This nut clamps a magnetic position switch anywhere along a groove in an aluminium cylinder body, and 20,000 are needed a year. Heights are from the body's surface: the groove is 8 mm wide for the first 1 mm down, widens at 45° to 10 mm and is 3 mm deep, while the switch's M3 screw ends 2.3 mm down and pulls with 250 N. Above the surface, the switch's housing is a hollow skirt, 19.6 mm long and 11.6 mm wide inside; its screw sleeve ends 1.1 mm up, and a fin 1 mm thick and 7.6 mm long, lying along the groove, comes down to 0.2 mm to keep the nut square; the nut enters from the groove's open end and must not draw the magnet's field away from the switch.

The field rules out ordinary steel, so the nut is 316L stainless. Its section is constant along the groove, which suits pressing from powder and sintering; only the M3 hole is drilled and tapped afterwards.

The wings are 9.7 mm across, with 45° flanks that bear under the groove's lips. The neck is 7.7 mm wide, so there is 0.15 mm of play each side. The underside stays 0.3 mm off the groove's floor and the neck stops 0.3 mm below the sleeve, so the screw's pull goes into the flanks.

A slot 1.3 mm wide along the top takes the fin and stops the nut from twisting as the screw turns. Below the slot, the screw has about 1.9 mm of full thread.

The nut is 8 mm long, and 0.5 mm chamfers on both ends lead it into the groove.

CAD program (OpenSCAD, mm):

```openscad
// Groove nut. It lies along X, as the groove does; z = 0 is the body's surface, with the wings below it.

$fn = 96;

GROOVE_MOUTH = 8; // the body's groove
GROOVE_W = 10;
GROOVE_LIP = 1; // straight lip above the 45 degree flank
GROOVE_DEPTH = 3;
FIN_T = 1;
FIN_Z = 0.2;
SWITCH_THREAD = 3;
NUT_L = 8; // groove nut of 316L; it and its brass screw are non-magnetic, to leave the field to the reed
NUT_SIDE_PLAY = 0.15;
NUT_EDGE_R = 0.3;
NUT_LEAD = 0.5; // chamfer that leads either end into the groove
NUT_RISE = 0.8; // its neck stands so far up into the housing's skirt
NUT_GAP = 0.3; // under the screw's sleeve and over the groove's floor

drilled = true;

eps = 0.01;
neck = GROOVE_MOUTH / 2 - NUT_SIDE_PLAY;
wing = GROOVE_W / 2 - NUT_SIDE_PLAY;
bottom = NUT_GAP - GROOVE_DEPTH;

// Height of the nut's flank at y; its flanks bear on the groove's.
function flank(y) = -(GROOVE_LIP + y - GROOVE_MOUTH / 2);

// Corners of the groove nut's section.
module nut_section() {
    half = [[wing, bottom], [wing, flank(wing)], [neck, flank(neck)], [neck, NUT_RISE]];
    polygon(concat(half, [for (i = [3:-1:0]) [-half[i][0], half[i][1]]]));
}

// The section as pressed, with round corners and the slot for the housing's fin.
module nut_profile() {
    slot_w = FIN_T + 2 * NUT_SIDE_PLAY;
    difference() {
        offset(r = NUT_EDGE_R) offset(delta = -NUT_EDGE_R) nut_section();
        translate([-slot_w / 2, FIN_Z - NUT_GAP]) square([slot_w, NUT_RISE + NUT_GAP]);
    }
}

// Extrudes a convex section to the nut's length, with a chamfer around either end.
module lead_in() {
    hull() {
        linear_extrude(NUT_L - 2 * (NUT_LEAD + eps), center = true) offset(delta = eps) children();
        linear_extrude(NUT_L, center = true) offset(delta = -NUT_LEAD) children();
    }
}

// Wings and neck run on past the top, which has no chamfer.
module nut_blank() {
    lead_in() polygon([
        [-wing, bottom], [wing, bottom], [wing, flank(wing)], [0, flank(0)], [-wing, flank(wing)]
    ]);
    lead_in() translate([-neck, flank(wing)])
        square([2 * neck, NUT_RISE + 2 * NUT_LEAD - flank(wing)]);
}

difference() {
    rotate([90, 0, 90]) intersection() {
        nut_blank();
        linear_extrude(2 * NUT_L, center = true) nut_profile();
    }
    if (drilled)
        translate([0, 0, bottom - 1]) cylinder(d = SWITCH_THREAD, h = NUT_RISE - bottom + 2);
}
```
